This part closes the chamber of a ball check valve in an aluminium hydraulic block, backs the valve's spring and limits the ball's lift.

Depths run from the top of its copper sealing ring, which is 8.2 × 11.5 × 1 mm:
- M8 × 1 thread from 1 to 11.5, then a 7 mm bore to 17.
- Ball seat at 17: the edge of a 3 mm hole, with a 5 mm ball.
- Spring: 3.5 mm outside, 7 mm long when the ball is shut. It bears on the ball where the ball is 3 mm across.
- A 3 mm outlet drilling crosses the bore, centred at 14.5, and must stay open.

The open ball must pass at least as much area as its 3 mm hole, and lift no more than 2 mm. The chamber holds 21 MPa. Above the ring there is room 13 mm across and 8 mm high. The plug must come out for service. Quantity: 3,000 a year.

One turned screw in free-cutting steel can do all three jobs. An 11.5 mm head covers the copper ring. Even if oil reached the ring's outer edge, 21 MPa would lift it with only 2.2 kN, 64 MPa in the 6.6 mm thread relief.

The shank is 12.1 mm long. Its 4.2 mm pocket guides the spring, and the pocket's rim catches the ball after 1.5 mm of lift. The gap round the ball is then about 10 mm², against 7 mm² in the hole. The pocket's floor lies 6 mm below the head, which gives the spring its 7 mm.

Past the thread the nose narrows to 6 mm and ends about 0.9 mm short of the outlet drilling. A 4 mm hexagon socket, broached over a pilot hole, keeps the head only 5 mm high.

The part in FreeCAD (millimetres):

```python
"""Outlet plug."""

from math import cos, pi, sin, sqrt

import FreeCAD as App
import Part
from FreeCAD import Vector

JOINT_X = -57
RUNNING = 0.05
EDGE, LEAD = 0.3, 0.5
UNDERCUT, UNDERCUT_L = 1.4, 2  # thread relief, off the diameter
DECK_H = 3
DECK_X = JOINT_X + DECK_H
PORT_D = 8
OUTLET_SEAT_DEPTH = 16.5
SMALL_RING = (8.2, 11.5, 1)
SPOT_DEPTH = 0.5
BALL_D, BALL_SEAT_D, BALL_LIFT, POCKET_D = 5, 3, 1.5, 4.2
BALL_SIT = sqrt(BALL_D**2 - BALL_SEAT_D**2) / 2  # ball centre over its seat, and over its spring
BALL_STOP = sqrt(BALL_D**2 - POCKET_D**2) / 2  # ball centre over the rim of its spring pocket
BALL_SPRING_L = 7
POCKET_FLOOR = 2 * BALL_SIT + BALL_SPRING_L  # from the seat
RING_X = DECK_X - SPOT_DEPTH
HEAD_X = RING_X + SMALL_RING[2]
PLUG_HEAD_D, PLUG_THREAD_L, PLUG_NOSE_D = 11.5, 10, 6
KEY, KEY_DEPTH, KEY_PILOT_L = 4, 3, 3.8  # hexagon sockets
OUTLET_SEAT_AT = OUTLET_SEAT_DEPTH + HEAD_X - DECK_X  # from the plug's shoulder
OUTLET_HEAD_L, OUTLET_SHANK_L = 5, OUTLET_SEAT_AT - BALL_SIT - BALL_LIFT - BALL_STOP
OUTLET_POCKET_AT = OUTLET_SEAT_AT - POCKET_FLOOR


def starts(d, z, edge=EDGE, run=None):
    """A diameter that begins at z with a chamfer."""
    return [(d - 2 * edge, z), (d, z + (run or abs(edge)))]


def ends(d, z, edge=EDGE, run=None):
    """A diameter that ends at z with a chamfer; a negative edge opens a bore."""
    return [(d, z - (run or abs(edge))), (d - 2 * edge, z)]


PLUG_SHANK = [(PLUG_NOSE_D, -PLUG_THREAD_L), (PORT_D, 1 - PLUG_THREAD_L), (PORT_D, 0), (PLUG_HEAD_D, 0)]
OUTLET_OUTLINE = [*starts(PLUG_NOSE_D, -OUTLET_SHANK_L), *PLUG_SHANK, *ends(PLUG_HEAD_D, OUTLET_HEAD_L, LEAD)]


def half_section(outline, bore=None):
    """Half the section of a round piece, to revolve about Z."""
    bore = bore or [(0, outline[0][1]), (0, outline[-1][1])]
    points = [Vector(d / 2, 0, z) for d, z in outline + bore[::-1]]
    return Part.Face(Part.makePolygon(points + points[:1]))


def band(inner, outer, length, z=0):
    """Half the section of a plain ring or groove."""
    return half_section([(outer, z), (outer, z + length)], [(inner, z), (inner, z + length)])


def hexagon(across_flats, z):
    r = across_flats / 2 / cos(pi / 6)
    points = [Vector(r * cos(i * pi / 3), r * sin(i * pi / 3), z) for i in range(6)]
    return Part.Face(Part.makePolygon(points + points[:1]))


plug = half_section(OUTLET_OUTLINE).revolve(Vector(0, 0, 0), Vector(0, 0, 1), 360)
undercut = band(PORT_D - UNDERCUT, PLUG_HEAD_D, UNDERCUT_L, -UNDERCUT_L).revolve(
    Vector(0, 0, 0), Vector(0, 0, 1), 360
)
pocket = Part.makeCylinder(POCKET_D / 2, OUTLET_SHANK_L - OUTLET_POCKET_AT, Vector(0, 0, -OUTLET_SHANK_L))
pilot = Part.makeCylinder(KEY / 2 + RUNNING, KEY_PILOT_L, Vector(0, 0, OUTLET_HEAD_L - KEY_PILOT_L))
socket = hexagon(KEY, OUTLET_HEAD_L - KEY_DEPTH).extrude(Vector(0, 0, KEY_DEPTH))

plug = plug.cut(undercut).cut(pocket).cut(pilot).cut(socket)

result = plug.removeSplitter()
Part.show(result)
```
